The knob that sets a mower's cutting height sits on top of a sealed housing, and the gear that it must turn lies at the bottom; one part has to join them, turning 270 degrees by hand with up to 1 N m. With heights from the fixed boss it stands on, a 10 mm pivot rises 8 mm from that boss, the driven gear has 66 teeth of module 1.5 on an axis 66 mm away and ends at 7.5 mm, and the cover has a 12.4 mm hole from 90.6 to 100.6 mm, with a 14.4 mm recess in its top 2.2 mm for an O-ring 12 x 1.5. The knob's socket starts at 103.6 mm and is 9.2 mm round with flats 7.1 mm apart, its floor is at 114.6 mm with a 4.3 mm hole on the axis, and rain reaches the cover; 20,000 a year.

The centre distance of 66 mm leaves room for 22 teeth, which turn the gear a third as far as the knob. I mould pinion and shaft as one piece in PA6-GF30, so there is no joint to slip. At 1 N m a tooth carries 1000 / 16.5 = 61 N, or about 16 MPa over its 7.5 mm width.

The shaft is a tube with walls of about 2.9 mm, because a solid one would sink and warp in the mould. Its bore is 10.3 mm at the foot and runs on the pivot. A shoulder ends 0.3 mm below the cover's hole, and above it the shaft narrows to about 12 mm for the hole and the O-ring.

The top has two flats, 7 mm apart, and a pilot hole for the knob's screw. That hole stops 2 mm short of the bore, so water can't run down inside.

The part in CadQuery (millimetres):

```python
"""Pinion spindle, upright on the z axis. The fixed boss that it stands on ends at z = 117.4, and the driven gear lies toward -Y."""

from math import atan2, cos, degrees, pi, radians, sin, sqrt, tan
import cadquery as cq

RIB_DRAFT = 0.6
BIG = dict(pilot=3.1, clear=4.3, boss=8, head=8.6)  # for 3.9 thread-forming screws
TUB_WALL = 3.5
FLOOR_Z = 108
DECK_Z = 218
KNOB_Z = 219
MODULE = 1.5
PINION_TEETH = 22
GUIDE_Z = FLOOR_Z + TUB_WALL
DRUM_Z = GUIDE_Z + 3


def polar(radius, angle):
    return radius * cos(radians(angle)), radius * sin(radians(angle))


def turned(points):
    """A solid of revolution about z from its section (radius, z)."""
    return cq.Workplane("XZ").polyline(points).close().revolve(360, (0, 0), (0, 1))


def gear_face(teeth, first, z, backlash=0.25):
    """Involute teeth of 20 degrees, the first of them at an angle."""
    pitch = MODULE * teeth / 2
    base, root, tip = pitch * cos(radians(20)), pitch - 1.25 * MODULE, pitch + MODULE

    def half_angle(radius):
        roll = sqrt(max((radius / base) ** 2 - 1, 0))
        return degrees((pi * MODULE / 2 - backlash / 2) / (2 * pitch) + tan(radians(20)) - radians(20) - roll + atan2(roll, 1))

    radii = [base + (tip - base) * t for t in (0, 0.2, 0.55, 1)]
    foot = half_angle(base)
    face = cq.Workplane("XY", origin=(0, 0, z)).moveTo(*polar(root, first - foot))
    for k in range(teeth):
        middle = first + 360 * k / teeth
        up = [polar(r, middle - half_angle(r)) for r in radii]
        down = [polar(r, middle + half_angle(r)) for r in reversed(radii)]
        face = (
            face.lineTo(*up[0])
            .spline(up[1:], includeCurrent=True)
            .lineTo(*down[0])
            .spline(down[1:], includeCurrent=True)
            .lineTo(*polar(root, middle + foot))
        )
        if k < teeth - 1:
            face = face.lineTo(*polar(root, middle + 360 / teeth - foot))
    return face.close()


low, shoulder, flats = DRUM_Z + 2.9, DECK_Z - 10.3, KNOB_Z + 2
top = flats + 11

spindle = gear_face(PINION_TEETH, -90 + 180 / PINION_TEETH, low).extrude(7.5)
spindle = spindle.cut(turned([(8.2, low + 2.8), (12, low + 2.8), (12.2, low + 8), (8, low + 8)]))
spindle = spindle.union(turned([(0, low + 2), (8.1, low + 2), (7.1, shoulder), (6.05, shoulder), (5.92, flats), (4.6, flats), (4.5, flats + 10.5), (4, top), (0, top)]))

# Flats on both sides of the knob end
lean = 12 * tan(radians(RIB_DRAFT))
flat = (
    cq.Workplane("XZ")
    .polyline([(3.5, flats), (7, flats), (7 + lean, flats + 12), (3.5 - lean, flats + 12)])
    .close()
    .extrude(7, both=True)
)
spindle = spindle.cut(flat).cut(flat.mirror("YZ"))

# Bore from below and screw pilot from above
spindle = spindle.cut(turned([(0, low), (5.15, low), (4.2, shoulder - 3), (3.2, shoulder), (3.1, flats - 3), (0, flats - 3)]))
pilot = BIG["pilot"] / 2
spindle = spindle.cut(turned([(0, top - 12), (pilot - lean, top - 12), (pilot, top), (0, top)]))

result = spindle
```
